Thirty fingertips a year are wanted for a robotic hand; each is the last link of a finger, 31 mm from its hinge axis to its end, and both the closing cord and the opening strip are made fast to it. With x from the axis to the end and y toward the palm side, the next bone has a round tongue 8.4 mm wide and 5 mm in radius on a 3 mm steel pin, about which the tip bends 80° from a stop at straight; a 0.6 mm cord arrives at y 4.5 with up to 23 N and is tied to a 2.2 mm screw, an elastic strip is screwed to the back, y −5, at x 27, and a 2 mm rubber pad, 10 mm wide, curves over 45° at 14 mm radius from x 18 toward the end. It takes 10 N sideways or toward the back at x 26.

Both fastenings and the pad compete for room in a short piece, so their places come first. The cord's screw stands in a 5.4 mm pocket at x 10.5, between the hinge and the pad. It is open to the palm side, so the knot can be reached. Its hole is 7 mm deep and leaves 1.5 mm of back. The strip's screw enters from the other side at x 27, where about 2.8 mm remains between its hole and the pad's seat.

The fork is 9 mm wide inside, 0.3 mm clear of the tongue on each side. A sideways 10 N makes 260 N mm at the pin, about 21 N on each cheek, which is 3.4 mm thick there.

I print it in PETG on its flat back and ream the cheeks to 2.97 mm, so they hold the pin without glue. The 1.5 mm cord channel is drilled, and its edge at the hinge is blunted. The end narrows, drops toward the back and is rounded to 5 mm, so that the pad leads when the finger closes.

The model, in CadQuery:

```python
"""Fingertip."""

import math
import cadquery as cq

PLAY = 0.3  # between printed faces that move or pass
FIT = 0.2  # on each side, between printed faces that are pushed together
LEAD = 0.4  # lead-in chamfers
PILOT = 1.8  # for thread-forming screws
KNUCKLE_R = 5  # the axis lies this far inside the back
TONGUE_W = 8.4
PIN_BORE, PIN_SEAT = 3.1, 2.97  # it runs in the drilled tongue, and is pressed into both cheeks, which are reamed in line; a drift takes it out
TIP_R, TIP_TAPER = 5, 1.1
SWELL_L, BONE_SECTIONS = 13, 11
CHANNEL_D = 1.5
MOUTH_D, MOUTH_L = 1.2, 1  # each channel leaves its V square to the face, so the tendon bends over a blunt edge
TIE_D, TIE_X, TIE_Y, TIE_PILOT_L = 5.4, 10.5, 3.5, 7  # pocket of the screw that the tendon is tied to
PAD_T = 2
PAD_SUNK = 0.5
TIP_PAD_R, TIP_PAD_ARC = 14, 45  # it curves round the fingertip
STRIP_TIP = 4  # from the tip back to the screw
STRIP_PILOT_L = 7

length = 31  # from axis to tip
sweep = 80  # what the hinge can do
eye = 4.5  # the channel passes the axis this far on the palm side
width = 18
thick = 16
waist = 0.8  # its radius is this much smaller at the hinges
drop = 5  # its round tip lies this much nearer the back


def bore(at, out, d, depth, lead=LEAD, room=None):
    """A hole with a lead-in, down from a place on a face; room: diameter and height kept free above it."""
    mouth = [(d / 2, -lead), (d / 2 + lead, 0)] if lead else [(d / 2, 0)]
    above = [(room[0] / 2, 0), (room[0] / 2, room[1]), (0, room[1])] if room else [(0, 0)]
    tool = (
        cq.Workplane("XZ")
        .polyline([(0, -depth), (d / 2, -depth), *mouth, *above])
        .close()
        .revolve(360, (0, 0), (0, 1))
    )
    return tool.val().moved(cq.Plane(origin=at, normal=out).location)


def fade(distance):
    return math.cos(math.pi / 2 * min(distance / SWELL_L, 1)) ** 2


half = math.radians(sweep / 2)
slope = math.tan(half)  # how far a face of the hinge's V leans from the axis, per mm of depth
radius, pad = width / 2, thick - KNUCKLE_R
top, centre = pad + 0.2, pad - radius

sections = []
for step in range(BONE_SECTIONS):  # it swells from the hinge to its pad
    x = -KNUCKLE_R - 1 + step * (length + KNUCKLE_R + 1) / (BONE_SECTIONS - 1)
    narrow = waist * fade(abs(x))
    tip = max(1 - (length - x) / SWELL_L, 0) ** 2
    plane = cq.Plane(origin=(x, centre - 2.5 * narrow - drop * tip, 0), xDir=(0, -1, 0), normal=(1, 0, 0))
    sections.append(cq.Workplane(plane).circle(radius - narrow - TIP_TAPER * tip).val())
part = cq.Workplane(obj=cq.Solid.makeLoft(sections)).faces(">X").edges().fillet(TIP_R)

# side outline, with the seat of the pad that curves round the fingertip
floor = pad - PAD_T
crown = floor + PAD_SUNK
pad_x, pad_y = length - SWELL_L, floor - TIP_PAD_R
more = math.degrees(FIT / TIP_PAD_R)


def pad_point(r, angle):
    """A point on the fingertip pad's curve."""
    a = math.radians(angle)
    return pad_x + r * math.cos(a), pad_y + r * math.sin(a)


first, final = 90 + more, 90 - TIP_PAD_ARC - more
side = (
    cq.Workplane("XY")
    .moveTo(-KNUCKLE_R, -KNUCKLE_R)
    .lineTo(length + 1, -KNUCKLE_R)
    .lineTo(*pad_point(TIP_PAD_R + 3 * PAD_T, final))
    .lineTo(*pad_point(TIP_PAD_R, final))
    .threePointArc(pad_point(TIP_PAD_R, (first + final) / 2), pad_point(TIP_PAD_R, first))
    .lineTo(pad_x - (crown - pad_y) * math.tan(math.radians(more)), crown)
    .lineTo(crown * slope, crown)
    .lineTo(KNUCKLE_R * math.sin(half), KNUCKLE_R * math.cos(half))
    .threePointArc(
        (KNUCKLE_R * math.cos(math.radians(115)), KNUCKLE_R * math.sin(math.radians(115))),
        (-KNUCKLE_R, 0),
    )
    .close()
    .extrude(width, both=True)
)
part = part.intersect(side)

# fork
fork = (
    cq.Workplane("XY")
    .center(0, -KNUCKLE_R)
    .slot2D(2 * KNUCKLE_R + 2 * (KNUCKLE_R + PLAY), 2 * (KNUCKLE_R + PLAY), 90)
    .extrude(TONGUE_W / 2 + PLAY, both=True)
)
part = part.cut(fork)
part = part.cut(cq.Workplane("XY").circle(PIN_SEAT / 2).extrude(width, both=True))
for way in (-1, 1):
    part = part.cut(
        cq.Workplane(obj=bore((0, 0, way * (radius - waist - 0.3)), (0, 0, way), PIN_SEAT, 1, room=(PIN_BORE + 3 * LEAD, 2)))
    )

# screws of the strip and of the tendon
part = part.cut(cq.Workplane(obj=bore((length - STRIP_TIP, -KNUCKLE_R, 0), (0, -1, 0), PILOT, STRIP_PILOT_L)))
part = part.cut(cq.Workplane(obj=bore((TIE_X, TIE_Y, 0), (0, 1, 0), PILOT, TIE_PILOT_L, lead=0, room=(TIE_D, top))))

# the tendon's channel, and its blunted edge
part = part.cut(cq.Workplane("YZ").center(eye, 0).circle(CHANNEL_D / 2).extrude(TIE_X))
edge_x = (eye + CHANNEL_D / 2) * slope + MOUTH_L / math.cos(half)  # how far from its axis the tendon bends out of the channel
mouth = (
    cq.Workplane("YZ", origin=(-MOUTH_L, -MOUTH_D / 2, 0))
    .circle(MOUTH_D / 2)
    .extrude(1.5 * MOUTH_L, both=True)
    .rotate((0, 0, 0), (0, 0, 1), -sweep / 2)
    .translate((edge_x, eye + CHANNEL_D / 2, 0))
)
result = part.cut(mouth)
```
